The hopper of a sweeping and vacuuming robot has two rooms. Litter flies into the lower one from a roller, and fine dust settles in the upper one, below the filter. This wall parts them. Positions: y rearward from the robot's front, z from the floor, in mm.

- The hopper is welded from 1.5 mm aluminium sheet, 373 wide inside.
- The upper edge meets the underside of the top at y 530, z 501.5, just ahead of the filter's opening.
- The lower edge meets the back's inner face at y 704.5, z 240.
- The upper room is held 1.2 kPa below the lower one. About 70 m³/h must pass from the lower room to the upper, and litter must not follow.
- Screws and chips strike it from below.
- One per robot, 200 a year.

A flat plate does it. The two edges lie 174.5 mm apart in depth and 261.5 mm in height, so the plate is 314 mm long and stands at 56 degrees.

Air passes through plain holes, sized as a throttle. At 1.2 kPa air reaches about 45 m/s. With a flow factor of 0.62, 96 holes of 3 mm, 679 mm² in all, pass 0.019 m³/s, or 68 m³/h. They lie in six rows of eight to each side, at 6 mm pitch, 9 to 39 mm down from the upper edge, where the litter comes last as the hopper fills.

The holes are small to keep litter out. Six of 12 mm have the same area, but a screw or chip smaller than 12 mm that flies at one goes through. Through 3 mm holes only grit and slivers under 3 mm thick follow the air; fluff that settles on the holes has to be wiped off when the hopper is emptied.

The pressure presses on the plate with about 140 N, spread evenly, which 1.5 mm sheet welded on its edges carries easily. I use the hopper's own 5052 alloy in the hopper's own thickness, so that the seams weld evenly. It is laser-cut, with 3 mm corners and no bends.

CAD program (CadQuery, mm):

```python
"""Hopper partition. y runs down its slope."""

import cadquery as cq

SIDES = (-1, 1)  # left and right, seen from the front
THIN = 2
LIGHT = 1.5
BULKHEAD_Y = 496
TOP_Z = 510
FLUE = (320, 140)
FLUE_Y = 600
SQUEEZED = 7
HOPPER_HALF, HOPPER_Y, HOPPER_Z = 188, (BULKHEAD_Y + THIN + SQUEEZED, 706), (100, TOP_Z - SQUEEZED)
PARTITION_FOOT, THROTTLE_D, THROTTLE_PITCH, THROTTLE_AT = 240, 3, 6, (158, 24)  # small holes hold screws and chips back; the middle of each side's field

PARTITION_TOP = cq.Vector(0, FLUE_Y - FLUE[1] / 2, HOPPER_Z[1] - LIGHT)
PARTITION_RUN = cq.Vector(0, HOPPER_Y[1] - LIGHT, PARTITION_FOOT) - PARTITION_TOP

# Six rows of eight to each side
throttle = [
    (s * THROTTLE_AT[0] + (k - 3.5) * THROTTLE_PITCH, THROTTLE_AT[1] + (row - 2.5) * THROTTLE_PITCH)
    for s in SIDES
    for row in range(6)
    for k in range(8)
]

result = (
    cq.Workplane("XY", origin=(0, 0, -LIGHT))
    .box(2 * (HOPPER_HALF - LIGHT), PARTITION_RUN.Length, LIGHT, centered=(True, False, False))
    .edges("|Z")
    .fillet(3)
    .faces(">Z")
    .workplane(origin=(0, 0, 0))
    .pushPoints(throttle)
    .hole(THROTTLE_D)
)
```
